The inner cup of an insulated coffee pot holds the brew and guides a sliding filter. Heights are from the table.

- Hold a litre of water and its ground coffee, about 1.05 litres in all, below 160 mm, where the raised filter stands.
- The filter's soft lips are 96 mm across when free and need 1 mm of squeeze on the diameter. They travel between 36 and 171 mm.
- An outer wall surrounds the cup: inside radius 51.9 mm, outside 52.5 mm, top edge at 194.9 mm, base no higher than 2.2 mm inside. Keep 3 mm of air to it.
- A lid stands on the rim at 195.5 mm by a ring 98.6 to 101 mm across. Its 94.1 mm skirt hangs inside.
- A spout meets the cup on one side. The joint follows a cylinder of 38 mm radius, whose crosswise horizontal axis lies 80.1 mm from the pot's axis, at 194.9 mm. The outer wall runs out into a collar round the spout's root: half a cone with a level axis at 194.9 mm, 18.5 mm in outside radius at 52.5 mm from the pot's axis, narrowing outward at 27° to its axis and blended into the wall by an 8 mm radius. The spout's root lies against the collar's inside; both are 0.61 mm sheet.
- Coffee up to 100 °C, food contact.
- Yearly need: 50,000.

One millimetre of squeeze on 96 mm lips gives a 95 mm bore. It is straight over the whole travel: the 7 mm floor corner ends at 19 mm, well below the lowest lip. With the floor at 12 mm, 148 mm of depth holds about 1.05 litres.

I use 304 stainless sheet, 0.61 mm thick, for food contact and welding. The outside radius becomes 48.1 mm, which leaves 3.8 mm of air.

The cup is deep drawn with annealing between draws. A flange turned out at the top rests on the outer wall, ends flush with it and carries the lid. Its inner bend of 1.5 mm is about two and a half sheet thicknesses, so it can be restruck without cracking.

The spout's mouth is cut after drawing, on the given cylinder. It reaches down to about 175 mm, above the raised lips, so they never cross it during plunging.

CAD program (FreeCAD, mm):

```python
"""Liner."""

from math import cos, radians, sin, tan
import FreeCAD as App
import Part
from FreeCAD import Vector

BODY_R, RIM = 52.5, 195.5
SHEET = 0.61
BORE_R, FLOOR, FLOOR_R, FLANGE_R = 47.5, 12, 7, 1.5  # liner
SHELL_TOP = RIM - SHEET
SPOUT_ANGLE = 27
SPOUT_ROOT_R = 18.5
BLEND_R = 8
SEAM_X = -58
MOUTH_X, MOUTH_R = -42.1, 38  # mitre between spout and liner
EAR_X = -50  # the rim runs out on to the spout
CONE_TIP_X, CONE_ROOT_X = -80, -35  # the cone before trimming


def cone_at(x, inset):
    """The radius at x of the spout's cone, inset below its outer face."""
    return SPOUT_ROOT_R + (x + BODY_R) * tan(radians(SPOUT_ANGLE)) - inset / cos(radians(SPOUT_ANGLE))


def shell_form():
    """The outer wall's outer face with the spout's cone blended in."""
    cone = Part.makeCone(
        cone_at(CONE_TIP_X, 0),
        cone_at(CONE_ROOT_X, 0),
        CONE_ROOT_X - CONE_TIP_X,
        Vector(CONE_TIP_X, 0, SHELL_TOP),
        Vector(1, 0, 0),
    )
    body = Part.makeCylinder(BODY_R, RIM + 40).fuse(cone)
    joint = [e for e in body.Edges if isinstance(e.Curve, Part.BSplineCurve)]
    return body.makeFillet(BLEND_R, joint)


def profile_arc(x, z, radius, start, end):
    """An arc in the XZ plane about (x, z), between two angles in degrees."""
    angles = [radians(a) for a in (start, (start + end) / 2, end)]
    return Part.Arc(*[Vector(x + radius * cos(a), 0, z + radius * sin(a)) for a in angles])


def liner_form():
    """The liner's sheet, with its flange left wide."""
    floor_r, flange_r = FLOOR_R + SHEET, FLANGE_R + SHEET
    floor_x, floor_z = BORE_R - FLOOR_R, FLOOR + FLOOR_R
    flange_x, flange_z = BORE_R + flange_r, RIM - flange_r

    floor_outer = profile_arc(floor_x, floor_z, floor_r, -90, 0)
    flange_under = profile_arc(flange_x, flange_z, FLANGE_R, 180, 90)
    flange_top = profile_arc(flange_x, flange_z, flange_r, 90, 180)
    floor_inner = profile_arc(floor_x, floor_z, FLOOR_R, 0, -90)

    edges = [
        Part.makeLine(Vector(0, 0, FLOOR - SHEET), floor_outer.StartPoint),
        floor_outer.toShape(),
        Part.makeLine(floor_outer.EndPoint, flange_under.StartPoint),
        flange_under.toShape(),
        Part.makeLine(flange_under.EndPoint, Vector(BODY_R + 10, 0, SHELL_TOP)),
        Part.makeLine(Vector(BODY_R + 10, 0, SHELL_TOP), Vector(BODY_R + 10, 0, RIM)),
        Part.makeLine(Vector(BODY_R + 10, 0, RIM), flange_top.StartPoint),
        flange_top.toShape(),
        Part.makeLine(flange_top.EndPoint, floor_inner.StartPoint),
        floor_inner.toShape(),
        Part.makeLine(floor_inner.EndPoint, Vector(0, 0, FLOOR)),
        Part.makeLine(Vector(0, 0, FLOOR), Vector(0, 0, FLOOR - SHEET)),
    ]
    sheet = Part.Face(Part.Wire(edges)).revolve(Vector(0, 0, 0), Vector(0, 0, 1), 360)
    # turn the seam to the spout, where the flange is cut away
    return sheet.rotated(Vector(0, 0, 0), Vector(0, 0, 1), 180)


def mouth_form():
    """The spout's side of the mitre."""
    start = Vector(MOUTH_X, -BODY_R, SHELL_TOP)
    middle = Vector(MOUTH_X - MOUTH_R, -BODY_R, SHELL_TOP - MOUTH_R)
    end = Vector(MOUTH_X - 2 * MOUTH_R, -BODY_R, SHELL_TOP)
    outline = Part.Wire([Part.Arc(start, middle, end).toShape(), Part.makeLine(end, start)])
    return Part.Face(outline).extrude(Vector(0, 2 * BODY_R, 0))


# the spout's opening through the flange
corners = [
    Vector(x, side * cone_at(x, 2 * SHEET), SHELL_TOP)
    for x, side in ((SEAM_X, -1), (MOUTH_X, -1), (MOUTH_X, 1), (SEAM_X, 1))
]
opening = Part.Face(Part.makePolygon(corners + corners[:1])).extrude(Vector(0, 0, SHEET))

# everything beyond the ends of the ears
beyond_ears = Part.makeBox(
    BODY_R, 4 * BODY_R, 4 * RIM, Vector(EAR_X - BODY_R, -2 * BODY_R, -2 * RIM)
)

result = (
    liner_form()
    .common(shell_form())
    .cut(mouth_form())
    .cut(opening)
    .cut(beyond_ears)
    .removeSplitter()
)
Part.show(result)
```
